Two of these boards form the sides of a coffee grinder's grounds drawer, so we need 3,000 a year.

Datum: the drawer's lower edge. The side stands between a front and a back board, both 10 mm thick, which will be rebated 5 mm deep to whatever thickness you choose. The drawer is 147 mm long over all and 138 mm wide, and runs in an iron room 142 mm wide. On each side it slides on a ledge that stands 7 mm out from the wall, under an equal strip 53 mm above the ledge. A 3 mm plywood bottom has its underside 4 mm up, and the sides carry its edges.

The drawer must hold 600 ml of grounds, so spare the space inside. The load is that coffee and now and then a tug at the front. The wood sees dry coffee and changing damp.

The side is a runner, a wall and a support for the bottom. Beech does all three: it wears well on iron and takes glue.

At 6 mm thick, the board rests on 5 mm of its ledge when the drawer is centred. Pushed 2 mm over to the far wall, it still has 3 mm. The drawer keeps 126 mm of inside width.

The board is 51 mm high, which leaves 2 mm under the upper strip. That is enough for swelling, and little enough to stop the drawer from tipping far. Its length is 137 mm, from rebate floor to rebate floor.

A groove 4 mm up, 3.175 mm wide and 3 mm deep, takes the plywood with slight play. It leaves 3 mm of wood outside it. The groove runs the full length, so the board needs only sawing and one grooving pass, and left and right are the same piece.

The part in CadQuery (millimetres):

```python
"""Drawer side, lying on its outer face: Y runs up from the drawer's lower edge, and Z into the drawer."""

import cadquery as cq

OPENING_H = 57
LEDGE_H = 4
DRAWER_H = OPENING_H - LEDGE_H - 2
DRAWER_L = 147
END_T = 10
SIDE_T = 6
REBATE = 5
GROOVE_Z, GROOVE_W, GROOVE_DEPTH = 4, 3.175, 3
SIDE_L = DRAWER_L - 2 * (END_T - REBATE)
length = SIDE_L
thickness = SIDE_T

result = (
    cq.Workplane("XY")
    .box(length, DRAWER_H, thickness, centered=(True, False, False))
    .cut(
        cq.Workplane("XY", origin=(0, GROOVE_Z, thickness - GROOVE_DEPTH))
        .box(length, GROOVE_W, GROOVE_DEPTH, centered=(True, False, False))
    )
)
```
